- Front edge of a bookcase shelf, seen and touched more than any other part of it.
- It goes on a plywood board 862 mm long and 18 mm thick, whose front edge lies 32 mm behind the shelf's front line. That edge has a groove at mid-thickness, 6.2 mm wide and 6.5 mm deep.
- A slot 3.5 mm high and 7.5 mm deep runs along each end of the board and comes out through its front edge. This part has to close both slots.
- The shelf slides between sides 864 mm apart.
- Seen from the front, the edge should be no thicker than 14 mm, and no plywood core may show.
- The upper face continues the board's, so books slide over the joint.
- Four per bookcase, 2,000 a year.

An 18 mm shelf has to look thinner than it is. The lipping's underside is therefore bevelled: it rises 6 mm over a depth of 30 mm and leaves a front edge of 12 mm. The whole bevel lies within the 32 mm of solid teak, so it never cuts into the plywood.

At the rear the strip has the board's full 18 mm, and it is as long as the board, so it covers the mouths of both end slots. A tongue 6 mm thick and 6 mm long, a third of the thickness, lines it up in the groove and leaves 0.5 mm for glue at the bottom. The upper front edge is broken by 1 mm for the hand.

The grain follows the length, so the strip doesn't grow towards the sides. The section is constant from end to end. It is ripped with its bevel on the saw, and then the tongue is routed. The program shows the finished section. A strip ripped to 18 mm could end up 0.2 mm below the veneer: 0.1 mm from a board that is 0.2 mm over thickness, and 0.1 mm from the tongue's play. It is therefore ripped 18.6 mm thick, glued on 0.3 mm proud of each face and sanded level, before the upper front edge is broken.

The part in CadQuery (millimetres):

```python
"""Shelf lipping."""

import cadquery as cq

WIDTH = 900
BOARD = 18  # teak-faced plywood, bought calibrated within 0.2
EASE = 1  # chamfer on the upper front edge; the other edges are broken in sanding
INNER = WIDTH - 2 * BOARD
NOSE, BEVEL = 12, 30  # thickness at the front edge; width of the bevel under it
LIP_W = 32
TONGUE = 6
SHELF_GAP = 1
SHELF_L = INNER - 2 * SHELF_GAP
LIP_SECTION = [(0, BOARD / 2 - NOSE), (BEVEL, -BOARD / 2), (LIP_W + TONGUE, -BOARD / 2),
               (LIP_W + TONGUE, BOARD / 2), (EASE, BOARD / 2), (0, BOARD / 2 - EASE)]
section = LIP_SECTION
width = LIP_W
length = SHELF_L

cheeks = (  # cheeks of the tongue
    cq.Workplane("YZ")
    .pushPoints([(width + TONGUE / 2, s * (BOARD + TONGUE) / 4) for s in (-1, 1)])
    .rect(TONGUE, (BOARD - TONGUE) / 2)
    .extrude(length / 2, both=True)
)
lipping = (
    cq.Workplane("YZ")
    .polyline(section)
    .close()
    .extrude(length / 2, both=True)
    .cut(cheeks)
)

result = lipping
```
